Design a wheel axle for a skid-steered rover; one version must fit all four corners. Measure inward from the hub's inner face. A 28 mm shaft seal has its lips at 2 and 6.5 mm. A 6004 bearing lies from 12 to 24 mm and a 6204 from 52 to 66, both with 20 mm bores. A belt pulley's 22 mm long bush, also 20 mm bore, sits either at 75 to 97 or at 101 to 123 mm; spacers fill the rest up to 123. The hub is 33 mm long with a 20 mm bore. Both ends are clamped by a washer and M8 screw. Torque reaches 60 N m, and sideways sliding bends the hub seat with about 71 N m. The belt pulls with up to 1,745 N. The seal works in grit. 400 a year.

Everything is clamped against one 28 mm collar, 12 mm long, which is also the seal's track: the 6004 bears on one side of it and the hub on the other. The seal is already in place when the axle goes through, so the collar starts with a cone from 25.3 mm. Grit wears a soft track, so it is induction-hardened and ground.

The rest is 20 mm, a light press fit under the bearings and 19.98 mm where hub and pulley slide on. The axle is 154 mm long and ends 1 mm short of the parts at each end, so the washers clamp those parts. Each end has an M8 thread 16 mm deep.

A 45 mm keyseat covers both pulley positions. The hub gets a 28 mm one; both are 6 mm wide and 3.5 mm deep. The keyed hub seat sees about 111 MPa, the 6204's seat 116 from the belt; both suit 42CrMo4. Turned, milled and zinc-plated, with the collar and the bearing seats masked.

The part in CadQuery (millimetres):

```python
"""Axle. z runs outward from its pulley end; the hub's inner face is at z = 122."""

from math import radians, tan
import cadquery as cq

EDGE = 0.5  # lead-in on turned and bored edges
PITCH = {3: 0.5, 4: 0.7, 5: 0.8, 6: 1, 8: 1.25}
TAP_DRILL = {4: 3.3, 5: 4.2, 6: 5, 8: 6.8}
AXLE_D = 20
SEAT_D = 19.98
COLLAR_D = 28
AXLE = [(SEAT_D, 54), (AXLE_D + 0.01, 110), (COLLAR_D, 122), (SEAT_D, 154)]  # the bearings' journal is 20 k5
SEAL_LEAD_IN = (25.3, 3)  # DIN 3760 cone on the collar: from this diameter, so long
AXLE_KEYS, AXLE_THREAD = [(24, 45), (138, 28)], (8, 16)  # DIN 6885 keys: middle, length
KEY_W = 6
KEY_DEPTH = 3.5


def spun(points):
    """A section of (radius, z) revolved about z."""
    return cq.Workplane("XZ").polyline(points).close().revolve(360, (0, 0, 0), (0, 1, 0))


def drilled_depth(d, depth):
    return depth + 4 * PITCH[d]


def tap(d, depth):
    """The cutter for a tapped blind hole that runs up from z = 0."""
    drill, deep = TAP_DRILL[d], drilled_depth(d, depth)
    point = drill / 2 / tan(radians(59))
    return spun([
        (0, 0),
        (d / 2, 0),
        (d / 2, depth),
        (drill / 2, depth),
        (drill / 2, deep),
        (0, deep + point),
    ])


def keyseat(floor, middle, length, width):
    return (
        cq.Workplane("YZ")
        .workplane(offset=floor)
        .center(0, middle)
        .slot2D(length, width, 90)
        .extrude(width)
    )


def axle_contour():
    """(radius, z) along the shaft, with a lead-in on every edge that stands out."""
    (seat, seat_end), (journal, shoulder), (collar, hub), (hub_seat, end) = AXLE
    d, long = SEAL_LEAD_IN
    return [
        (0, 0),
        (seat / 2 - EDGE, 0),
        (seat / 2, EDGE),
        (seat / 2, seat_end),
        (journal / 2, seat_end),
        (journal / 2, shoulder),
        (d / 2, shoulder),
        (collar / 2, shoulder + long),
        (collar / 2, hub - EDGE),
        (collar / 2 - EDGE, hub),
        (hub_seat / 2, hub),
        (hub_seat / 2, end - EDGE),
        (hub_seat / 2 - EDGE, end),
        (0, end),
    ]


def make_axle():
    end = AXLE[-1][1]
    thread = tap(*AXLE_THREAD)
    axle = (
        spun(axle_contour())
        .cut(thread)
        .cut(thread.rotate((0, 0, 0), (1, 0, 0), 180).translate((0, 0, end)))
    )
    for middle, length in AXLE_KEYS:
        axle = axle.cut(keyseat(AXLE_D / 2 - KEY_DEPTH, middle, length, KEY_W))
    return axle


result = make_axle()
```
